Each sliding head of a boring machine is locked by a shoe that an air cylinder draws up under a fixed bar, and the shoe's 29.98 mm stem needs guiding so that no side force reaches the cylinder's rod. Heights are from the top of the 10 mm saddle, which has a 42 mm hole on the cylinder's axis: the stem's top is at +0.7 mm, the shoe's wider foot begins at −40 mm and may rise 2 mm as its linings wear, and the linings grip at −55 mm with up to 564 N sideways. The 64 mm square cylinder stands above, with M8 threads on a 46.5 mm square, inside an opening 67 mm by 84 mm; a 5 mm key on the stem reaches 17 mm from the axis and must stop it turning. 600 a year.

The side force acts far below the saddle, so the guide has to reach down towards it. A 41 mm sleeve runs 38 mm down through the saddle and ends 2 mm above the shoe's foot, which is the room the linings need for wear. The grip then acts 17 mm below the sleeve, and about 38 mm of stem is guided. A guide that ended at the saddle's underside would leave a 45 mm lever and hold less than 11 mm of stem.

At the flange the sleeve carries 564 N × 55 mm = 31 N m, about 7 MPa, so 6061 is strong enough.

The 12 mm flange is clamped between saddle and cylinder by the cylinder's own four screws. It is 64 mm square with corners left round at 84 mm; full corners would need bar over 90 mm. Bore, sleeve and seating face are turned in one holding, so the stem runs square to the saddle. A broached keyway, 5.1 mm wide, lets the key slide.

The part in build123d (millimetres):

```python
"""Lock guide. Clamped between saddle and lock cylinder; its greased sleeve reaches down to the shoe's foot and takes a push on the head."""

from build123d import *

EDGE = 0.5
LOCK_SQUARE = 46.5
LOCK_BODY = 64
LOCK_GUIDE_D, LOCK_GUIDE_L, LOCK_GUIDE_T, LOCK_GUIDE_CORNERS = 41, 38, 12, 84  # flanged sleeve under the cylinder
SHOE_GUIDE = 30
SHOE_KEY_W = 5
SHOE_KEY_HUB = 2.3
SHOE_KEYWAY = SHOE_KEY_W + 0.1  # the key slides in the guide
CLEAR = {3: 3.4, 4: 4.5, 5: 5.5, 6: 6.6, 8: 9, 12: 13}
X, Y, Z = Vector(1, 0, 0), Vector(0, 1, 0), Vector(0, 0, 1)
CUT = Mode.SUBTRACT
STANDING = (Align.CENTER, Align.CENTER, Align.MIN)
SIDES = (-1, 1)


def at(point, way=Z):
    """A place whose z axis points along way."""
    return Plane(origin=point, x_dir=Y if abs(Vector(way).X) > 0.9 else X, z_dir=way).location


def square(side):
    return [(i * side / 2, j * side / 2) for i in SIDES for j in SIDES]


def block(x0, x1, y0, y1, z0, z1, mode=Mode.ADD):
    with Locations(((x0 + x1) / 2, (y0 + y1) / 2, (z0 + z1) / 2)):
        Box(abs(x1 - x0), abs(y1 - y0), abs(z1 - z0), mode=mode)


def boss(d, points, way, length, mode=Mode.ADD):
    with Locations(*[at(p, way) for p in points]):
        Cylinder(d / 2, length, align=STANDING, mode=mode)


def drill(d, points, way, depth):
    boss(d, points, way, depth, CUT)


def rims(part, d, *levels):
    """The circular edges of one diameter at the given heights."""
    return [e for e in part.edges().filter_by(GeomType.CIRCLE)
            if abs(2 * e.radius - d) < 0.001 and any(abs(e.arc_center.Z - z) < 0.001 for z in levels)]


with BuildPart() as p:
    with BuildSketch():
        Rectangle(LOCK_BODY, LOCK_BODY)
        Circle(LOCK_GUIDE_CORNERS / 2, mode=Mode.INTERSECT)
    extrude(amount=LOCK_GUIDE_T)
    boss(LOCK_GUIDE_D, [(0, 0, 0)], -Z, LOCK_GUIDE_L)
    drill(SHOE_GUIDE, [(0, 0, -LOCK_GUIDE_L)], Z, LOCK_GUIDE_L + LOCK_GUIDE_T)
    chamfer(rims(p, LOCK_GUIDE_D, -LOCK_GUIDE_L) + rims(p, SHOE_GUIDE, -LOCK_GUIDE_L), EDGE)
    drill(CLEAR[8], square(LOCK_SQUARE), Z, LOCK_GUIDE_T)
    block(0, SHOE_GUIDE / 2 + SHOE_KEY_HUB, -SHOE_KEYWAY / 2, SHOE_KEYWAY / 2, -LOCK_GUIDE_L, LOCK_GUIDE_T, CUT)

result = p.part
```
